- Common negative bar of a drone's 69 V supply: four batteries feed eight motors through it.
- Datum: the drone's centre; angles from x. It lies flat on an insulating disc of radius 145.
- Motor leads: eight M5 lugs, at every 45° from 0°, 134 out along that line and 9 to its clockwise side.
- Battery leads: four M6 lugs at radius 134, at 67.5°, 112.5°, 247.5° and 292.5°.
- Two small M5 lugs at radius 134, at 14° and 194°.
- Four M3 screws into the disc at radius 134, at 57° and every 90° on.
- All lugs are screwed on from above; nuts can't be reached.
- Positive parts beside it reach out to radius 122. Positive leads and their sleeved lugs cross 2 above it, over a 1 mm insulating film that the M3 screws hold down.
- Current: 77 A a motor in hover, 165 A at the peak. Damp air.
- 100 a year.

The terminals all lie near one circle, so a flat ring joins them with no bends or joints. I have it laser cut from copper plate, which needs no tool for 100 a year, and tinned against damp.

The feeds sit in two pairs. The busiest stretch, next to a feed, carries one motor's current and half of another's: about 116 A in hover, 248 A at the peak. A section of 18 x 6 mm, less a 6 mm hole, is 72 mm2, so hover loads it with 1.6 A/mm2 and it stays cool.

The thickness of 6 mm comes from the screws. With no nuts, the copper itself is tapped, and 6 mm gives an M6 screw a thread as deep as its diameter.

The inner edge lies at radius 125, 3 mm from the positive parts beside it. Above it, only the film and the lugs' sleeves keep the positive leads off the copper, so the ring is never connected without its film. The outer edge, at 143, stays on the disc. The four M3 holes have clearance.

The part in CadQuery (millimetres):

```python
"""Minus ring."""

import math
import cadquery as cq

ARMS = 8
ARM_STEP = 360 / ARMS
CLEAR = {3: 3.4, 4: 4.5, 5: 5.5, 6: 6.6, 8: 8.5}  # clearance holes
BUS_T = 6
BUS_W = 18
MINUS_R = 134
LEAD_Y = 9
BUS_FIX_ANGLE = 12
TAP_ANGLES = (-11, 14)
ARM_LUG = (5, 8, 1.8, 22)
PACK_LUG = (6, 11, 2.5, 25)


def turned(x, y, angle):
    a = math.radians(angle)
    return x * math.cos(a) - y * math.sin(a), x * math.sin(a) + y * math.cos(a)


def around(points, start=0.0, count=ARMS):
    """The points, repeated round the centre."""
    return [turned(x, y, start + 360 * k / count) for k in range(count) for x, y in points]


def quarters(x, y):
    """A point and its mirror images, anticlockwise."""
    return [(x, y), (-x, y), (-x, -y), (x, -y)]


BAY = ARM_STEP / 2  # half the angle from one motor to the next
MINUS_LUGS = around([(MINUS_R, -LEAD_Y)])
MINUS_FEEDS = quarters(*turned(MINUS_R, 0, 3 * BAY))
MINUS_FIXINGS = around([(MINUS_R, 0)], ARM_STEP + BUS_FIX_ANGLE, 4)
MINUS_TAPS = around([(MINUS_R, 0)], TAP_ANGLES[1], 2)
r = MINUS_R
terminals = MINUS_LUGS + MINUS_TAPS
feeds = MINUS_FEEDS
fixings = MINUS_FIXINGS

result = (
    cq.Workplane("XY")
    .circle(r + BUS_W / 2)
    .circle(r - BUS_W / 2)
    .extrude(BUS_T)
    .faces(">Z")
    .workplane(origin=(0, 0, BUS_T))
    .pushPoints(terminals)
    .hole(ARM_LUG[0])
    .pushPoints(feeds)
    .hole(PACK_LUG[0])
    .pushPoints(fixings)
    .hole(CLEAR[3])
)
```
